This is the rotor that carries twenty nozzle units in a placement head; it starts and stops every 18 degrees with up to 1.7 N·m, so it must be light. Distances run forward from its rear face, on the axis. A 19 mm shaft end enters 12 mm, with three M2.5 threads and a 2 mm dowel at 6.2 mm radius. A sprung plastic disc rubs on the rear face from 10 to 16.5 mm radius, and a 27.8 mm vacuum ring seats at 33; both pass air at 12 mm radius, to each nozzle by itself, and each nozzle's tube needs a 2 mm nipple. The ring draws its vacuum from the hollow shaft, through a 5 mm bore on the axis. Three M2.5 screws at 7 mm radius hold it and its cover, whose O-ring seals in a 28 mm bore, and a 2 mm dowel at 8.5 mm radius sets its angle. Nozzle tips lie at 63 on a 36 mm radius, leaning 20 degrees outward. Each unit's guide block, 5 x 11 mm, has its back 8.5 mm inside the nozzle axis and two M1.6 threads 20.5 and 24.5 mm from the tip, reached from inside. A slip ring (five M2, a 2 mm dowel and a 4 mm hole for its leads, all at 20 mm radius) and four M2 board posts (30.5 mm) also fasten here. We need 1,000 yearly.

Everything is set out round one axis, so I turn it from 7075 and index it for the rest. The front is a hollow cone with the nozzles' lean. Its wall is about 2.5 mm under the guide blocks, and its open mouth lets a driver reach their screws.

Each block lies in a milled groove, 5.02 mm wide once anodised. With 0.02 mm of play the groove aims the nozzle, and the screws only clamp.

Twenty 1.8 mm holes run the 33 mm from vacuum seat to rear face, with 1.4 mm of wall outside them and 1.6 mm inside, at the shaft's socket. A 2 mm cross hole taps each for its nipple. Behind the narrow hub a disc only 3 mm thick carries slip ring and posts, which saves inertia at the largest radius.

Three M2.5 screws at about 1 kN each grip with 3 x 1,000 x 0.15 x 6.2 mm = 2.8 N·m, above the 1.7 needed. The dowel hole has clearance, as it only sets the angle. Hard anodising, 25 µm, gives the plastic disc a hard face to rub on. It grows about 12.5 µm on each face, and would narrow a groove milled to 5.02 mm to 4.995, too tight for the 5 mm block. So the grooves, which the model shows at their finished width, are milled to 5.045 mm, and the shaft's 19 mm socket, which narrows as much, is bored to 19.025 mm; the threads and the two reamed dowel holes are plugged.

The model, in CadQuery:

```python
"""Star carrier. The star frame's z runs rearward along the axis, from the front face of the head's housing.

The carrier's rear face lies at z = 44, so the brief's distances are 44 - z.
"""

import math
import cadquery as cq

CLEAR = {1.6: 1.8, 2: 2.4, 2.5: 2.9, 3: 3.4, 4: 4.5}


def polar(r, angle, z=0.0):
    return (r * math.cos(math.radians(angle)), r * math.sin(math.radians(angle)), z)


TILT = 20  # star axis to the working nozzle, and half angle of the cone of nozzles
TIP_RADIUS, TIP_AHEAD = 36, 19  # nozzle tips from the star axis and from the housing's front face
SEGMENTS = 20
INDEX = 360 / SEGMENTS
STATIONS = [k * INDEX for k in range(SEGMENTS)]
SIN, COS = math.sin(math.radians(TILT)), math.cos(math.radians(TILT))


def cone(x, z):
    """Radius and height in the star frame of a point of a segment."""
    return (TIP_RADIUS - z * SIN + x * COS, z * COS + x * SIN - TIP_AHEAD)


def cone_at(x, height):
    """The same for the point at x that lies at this height."""
    return cone(x, (height + TIP_AHEAD - x * SIN) / COS)


CARRIAGE_W = 5
FACET = -8.5
GUIDE_PLAY = 0.02
CARRIAGE_SCREWS = (20.5, 24.5)
CARRIER_FRONT, CARRIER_WALL, FACET_END, FACET_DEPTH = -6.4, 2.5, 28.4, 0.9
HUB_R, DISC_R, DISC_FRONT, CARRIER_REAR = 14.3, 37.3, 41, 44
SEAT_D, SEAT_MOUTH, SEAT_FLOOR = 28, 4, 11
HEAD_D, HEAD_FRONT, VACUUM_BORE = 19, 32, 5
PORT_R, PORT_D, NIPPLE_D, NIPPLE_AT = 12, 1.8, 2, 21
STAR_SCREW_R, STAR_SCREWS, COVER_SCREW_R, COVER_SCREWS, INDEX_PIN = 6.2, (30, 150, 270), 7, (90, 210, 330), 90
POST_R, POSTS = 30.5, (27, 153, 207, 333)
SLIP_SCREW_R = 20
SLIP_SCREWS = (18, 90, 162, 234, 306)
SLIP_PIN = 126
SLIP_LEAD = 180
CARRIER_OUTSIDE = [cone_at(FACET + FACET_DEPTH, CARRIER_FRONT), cone(FACET + FACET_DEPTH, FACET_END - 1), cone(FACET - 0.6, FACET_END + 1.2),
                   cone(FACET - 0.6, (TIP_RADIUS - HUB_R + (FACET - 0.6) * COS) / SIN),
                   (HUB_R, DISC_FRONT), (DISC_R, DISC_FRONT), (DISC_R, CARRIER_REAR)]
CARRIER_MOUTH = [cone_at(FACET - CARRIER_WALL + 0.05, CARRIER_FRONT), cone_at(FACET - CARRIER_WALL + 0.05, SEAT_MOUTH),
                 (SEAT_D / 2 + 0.5, SEAT_MOUTH), (SEAT_D / 2, SEAT_MOUTH + 1), (SEAT_D / 2, SEAT_FLOOR), (VACUUM_BORE / 2, SEAT_FLOOR)]
CARRIER_SOCKET = [(HEAD_D / 2 + 0.3, CARRIER_REAR), (HEAD_D / 2, CARRIER_REAR - 0.3), (HEAD_D / 2, HEAD_FRONT), (VACUUM_BORE / 2, HEAD_FRONT)]
DISC_T = CARRIER_REAR - DISC_FRONT


def blind_hole(d, depth, pilot=None, pilot_depth=None):
    """A cutter from its mouth at the origin up z, with its pilot and drill point."""
    points = [(0, -0.6), (d / 2, -0.6), (d / 2, depth)]
    if pilot:
        points += [(pilot / 2, depth), (pilot / 2, pilot_depth)]
    tip, end = points[-1]
    points.append((0, end + 0.6 * tip))
    return cq.Workplane("XZ").polyline(points).close().revolve(360, (0, 0, 0), (0, 1, 0))


part = (
    cq.Workplane("XZ")
    .polyline(CARRIER_OUTSIDE + CARRIER_SOCKET + CARRIER_MOUTH[::-1])
    .close()
    .revolve(360, (0, 0, 0), (0, 1, 0))
)

# carriage guides and their screw holes, x along the facet and z outward
facet_r, facet_z = cone(FACET, 0)
guide = (
    cq.Workplane(cq.Plane(origin=(facet_r, 0, facet_z), xDir=(-SIN, 0, COS), normal=(COS, 0, SIN)))
    .moveTo(FACET_END - 7, 0)
    .rect(16, CARRIAGE_W + GUIDE_PLAY)
    .extrude(2)
    .pushPoints([(z, 0) for z in CARRIAGE_SCREWS])
    .circle(CLEAR[1.6] / 2)
    .extrude(-(CARRIER_WALL + 0.2))
)
for a in STATIONS:
    part = part.cut(guide.rotate((0, 0, 0), (0, 0, 1), a))

# ports
part = part.cut(
    cq.Workplane("XY", origin=(0, 0, SEAT_FLOOR))
    .polarArray(PORT_R, 0, 360, SEGMENTS)
    .circle(PORT_D / 2)
    .extrude(CARRIER_REAR - SEAT_FLOOR)
)

# star screws, counterbored from the seat
star_points = [polar(STAR_SCREW_R, a) for a in STAR_SCREWS]
seat = cq.Workplane("XY", origin=(0, 0, SEAT_FLOOR))
part = part.cut(seat.pushPoints(star_points).circle(CLEAR[2.5] / 2).extrude(HEAD_FRONT - SEAT_FLOOR))
part = part.cut(seat.pushPoints(star_points).circle(5 / 2).extrude(6))

# M2.5 threads of the star cover
cover_thread = blind_hole(2.5, 5.5, 2.05, 6.22)
for a in COVER_SCREWS:
    part = part.cut(cover_thread.translate(polar(COVER_SCREW_R, a, SEAT_FLOOR)))

# index pin
part = part.cut(
    blind_hole(2.1, 3)
    .rotate((0, 0, 0), (1, 0, 0), 180)
    .translate(polar(STAR_SCREW_R, INDEX_PIN, HEAD_FRONT))
)

# the vacuum ring seats only with its throttles on the ports
part = part.cut(blind_hole(2, 4, 1.8, 4.6).translate(polar(8.5, 60, SEAT_FLOOR)))

# disc: posts, slip ring screws and pin, and the slip ring's lead
disc = cq.Workplane("XY", origin=(0, 0, DISC_FRONT))
disc_points = [polar(POST_R, a) for a in POSTS] + [polar(SLIP_SCREW_R, a) for a in (*SLIP_SCREWS, SLIP_PIN)]
part = part.cut(disc.pushPoints(disc_points).circle(2 / 2).extrude(DISC_T))
part = part.cut(disc.pushPoints([polar(SLIP_SCREW_R, SLIP_LEAD)]).circle(4 / 2).extrude(DISC_T))

# nipples, from the hub into the ports
nipple = (
    blind_hole(NIPPLE_D, HUB_R - PORT_R)
    .rotate((0, 0, 0), (0, 1, 0), -90)
    .translate((HUB_R, 0, NIPPLE_AT))
)
for a in STATIONS:
    part = part.cut(nipple.rotate((0, 0, 0), (0, 0, 1), a))

result = part
```
